- Closes the supply end of a steel switch box that hangs on an overhead duct, and carries its position pointer and cover latch.
- The box is a U-channel of 1.5 mm sheet, 245 mm wide and 124 mm deep outside, with 1.5 mm radii inside its bends.
- Positions run from the outer corner of one side wall and the back, as across / up from the back.
- Pointer bush: 22 mm diameter at 113.5 / 66.5.
- Latch pivot and latch stop: 4 mm studs at 108 / 104.5 and 125.5 / 96.5.
- A guard plate lies on the outer face, from 42 to 162 across and up to 21 from the back.
- The cover's rim comes down outside this end with 1 mm of air, to 109.5 from the back.
- Load: a 200 N heave on the latched cover.
- Dry indoor hall. The box is lifted from a ladder, so weight counts.
- 1,500 a year.

The end has to fill the channel, leave its outside free for the cover's rim, and hold a bush and two studs in place.

- **Process:** laser-cut and folded from 1.5 mm DC01, then welded in and painted. One cut places all three holes, so pointer and latch keep their spacing without a drilling jig.
- **Laps:** the two sides fold inwards by 16 mm and are spot welded inside the channel. Folded outwards, they would meet the rim, which has only 1 mm of air.
- **Width:** 242 mm over the laps, which is 245 less two walls.
- **Bottom corners:** notched 1.5 mm high, because the channel's inside bends stand there.
- **Holes:** 22.2 mm for the bush and 4.2 mm for the studs, 0.2 mm of play each.
- **Weight:** about 0.033 m² x 1.5 mm x 7.85 = 0.39 kg.

A 200 N heave presses the pivot's hole with 200 / (4 x 1.5) = 33 MPa. How far the stud tilts in the thin wall is to be tested.

The model, in CadQuery:

```python
"""Line end."""

import cadquery as cq

WIDTH = 245
DEPTH = 124
SHEET = 1.5
END_LAP = 16
PLAY = 0.2
BUSH_D = 22
HUB = cq.Vector(-66.5, 113.5)
LATCH_AT = cq.Vector(-104.5, 108)
LATCH_STOP = cq.Vector(8, 17.5)
LATCH_STUDS = [LATCH_AT, LATCH_AT + LATCH_STOP]

holes = [(HUB.y, -HUB.x, BUSH_D + PLAY)] + [(p.y, -p.x, 4.2) for p in LATCH_STUDS]

# the bent strip: a rounded block less its rounded inside
inside = (
    cq.Workplane("XY", origin=(-END_LAP, 2 * SHEET, SHEET))
    .box(END_LAP - SHEET, WIDTH - 4 * SHEET, DEPTH - SHEET, centered=False)
    .edges("|Z and >X")
    .fillet(SHEET)
)
wall = (
    cq.Workplane("XY", origin=(-END_LAP, SHEET, SHEET))
    .box(END_LAP, WIDTH - 2 * SHEET, DEPTH - SHEET, centered=False)
    .edges("|Z and >X")
    .fillet(2 * SHEET)
    .cut(inside)
)

# clears the box's bends
wall = wall.cut(
    cq.Workplane("XY")
    .pushPoints([(0, 0), (0, WIDTH)])
    .rect(3 * END_LAP, 8 * SHEET)
    .extrude(2 * SHEET)
)

for y, z, d in holes:
    wall = wall.cut(cq.Workplane("YZ").center(y, z).circle(d / 2).extrude(-SHEET))

result = wall
```
